In a screw presenter, M2 screws hang by their heads between two upright strips and are shaken forward. This part joins the strips to the vibrator and sets the slot between them. Datum: middle of the vibrator's top plate.

- Top plate 26 x 32; M3 threads at x = ±8, y = 0.
- Strips 1.5 thick, one each side; their upper edges, where the heads slide, are at z = 29. Above the vibrator they reach down to z = 5. M3 screws pass through both at y = ±7, z = 9.
- Screws: shank 2, head up to 4, length up to 12. They must hang free and not fall through.
- Small, fast vibration, all day; the joint must not work loose.
- 300 a year.

The slot has to pass a 2 mm shank and hold a 4 mm head. A web 2.5 thick gives the shank 0.5 of play and leaves the head 0.75 on each strip.

The web stops at z = 14, which is 15 below the sliding edges. A 12 mm screw therefore hangs with 3 mm free under its point. Two cross holes at z = 9 let the strips be clamped flat against the web, so its thickness alone decides the slot.

Below, the web widens into a foot 24 x 28 and 4 thick, which stays on the vibrator's plate and 1 mm under the strips' lower edges. Two clearance holes take the M3 screws. These two and the two through the strips are fitted with thread lock, because plain screws would shake loose.

Web and foot are milled from one piece of 6061. A joint between them would be one more thing to shake loose, and aluminium keeps the vibrated mass low.

The model, in build123d:

```python
"""Rail core. The middle of the vibrator's top plate, the brief's datum, lies here at (0, 70, 52)."""

from build123d import *

UP = (0, 0, 1)
RIGHT = (1, 0, 0)
CUT = Mode.SUBTRACT


def grid(xs, ys, zs):
    return [(x, y, z) for x in xs for y in ys for z in zs]


def pair(half, middle=0):
    return (middle - half, middle + half)


PITCH = {2.5: 0.45, 3: 0.5, 4: 0.7, 5: 0.8, 6: 1, 8: 1.25, 10: 1.5}
CLEAR = {2.5: 2.9, 3: 3.4, 4: 4.5, 5: 5.5, 6: 6.6, 8: 9}
COUNTERBORE = {2.5: 5, 3: 6, 4: 8, 5: 10, 8: 14}
COUNTERSINK = {3: 6.8, 4: 9.1, 5: 11.3}
PICK_Z = 81
VIBRATOR_Y = 70
VIBRATOR_TOP = 52
RAIL_GAP = 2.5
RAIL_DEEP = 15
STRIP_SCREWS = [(y, PICK_Z - RAIL_DEEP - 5) for y in pair(7, VIBRATOR_Y)]


def block(x, y, z, mode=Mode.ADD):
    """A box between limits."""
    with Locations((sum(x) / 2, sum(y) / 2, sum(z) / 2)):
        Box(abs(x[1] - x[0]), abs(y[1] - y[0]), abs(z[1] - z[0]), mode=mode)


def outline(corners, mode=Mode.ADD):
    """A polygon in a sketch; a corner's third number is its radius."""
    with BuildSketch() as shape:
        area = sum(a[0] * b[1] - b[0] * a[1] for a, b in zip(corners, [*corners[1:], corners[0]]))
        Polygon(*[c[:2] for c in (corners if area > 0 else corners[::-1])], align=None)
        for u, v, radius in [c for c in corners if len(c) > 2]:
            fillet(shape.vertices().sort_by_distance((u, v, 0))[0], radius)
    add(shape.sketch, mode=mode)


def turned(profile):
    """A solid of revolution about z from (radius, z) corners."""
    with BuildPart() as part:
        with BuildSketch(Plane.XZ):
            outline(profile)
        revolve(axis=Axis.Z)
    return part.part


def hole(points, way, d, depth, kind="drill", blind=False, head=None, sink=0, pitch=None):
    """Holes that open toward way. kind: drill, ream, bore or tap; head: a counterbore's diameter and depth; sink: the diameter of a 90 degree countersink."""
    r, top = d / 2, 0
    profile = [(0, 0)]
    if head:
        profile, top = [(0, 1), (head[0] / 2, 1), (head[0] / 2, -head[1])], -head[1]
    profile += [(sink / 2, top), (r, top - sink / 2 + r)] if sink else [(r, top)]
    profile.append((r, -depth))
    if blind and kind == "tap":  # the tap drill runs three pitches on
        pitch = pitch or PITCH[d]
        r, depth = (d - pitch) / 2, depth + 3 * pitch
        profile += [(r, 3 * pitch - depth), (r, -depth)]
    profile.append((0, -depth - (0.3 * 2 * r if blind and kind != "bore" else 0)))
    with Locations(*[Plane(p, z_dir=way) for p in points]):
        add(turned(profile), mode=CUT)


def clearance(points, way, m, depth, head=0, sunk=False):
    hole(points, way, CLEAR[m], depth, head=(COUNTERBORE[m], head) if head else None, sink=COUNTERSINK[m] * sunk if sunk else 0)


with BuildPart() as part:
    block(pair(12), pair(14, VIBRATOR_Y), (VIBRATOR_TOP, VIBRATOR_TOP + 4))
    block(pair(RAIL_GAP / 2), pair(14, VIBRATOR_Y), (VIBRATOR_TOP, PICK_Z - RAIL_DEEP))
    clearance(grid(pair(8), [VIBRATOR_Y], [VIBRATOR_TOP + 4]), UP, 3, 4)
    clearance([(RAIL_GAP / 2, y, z) for y, z in STRIP_SCREWS], RIGHT, 3, RAIL_GAP)

result = part.part
```
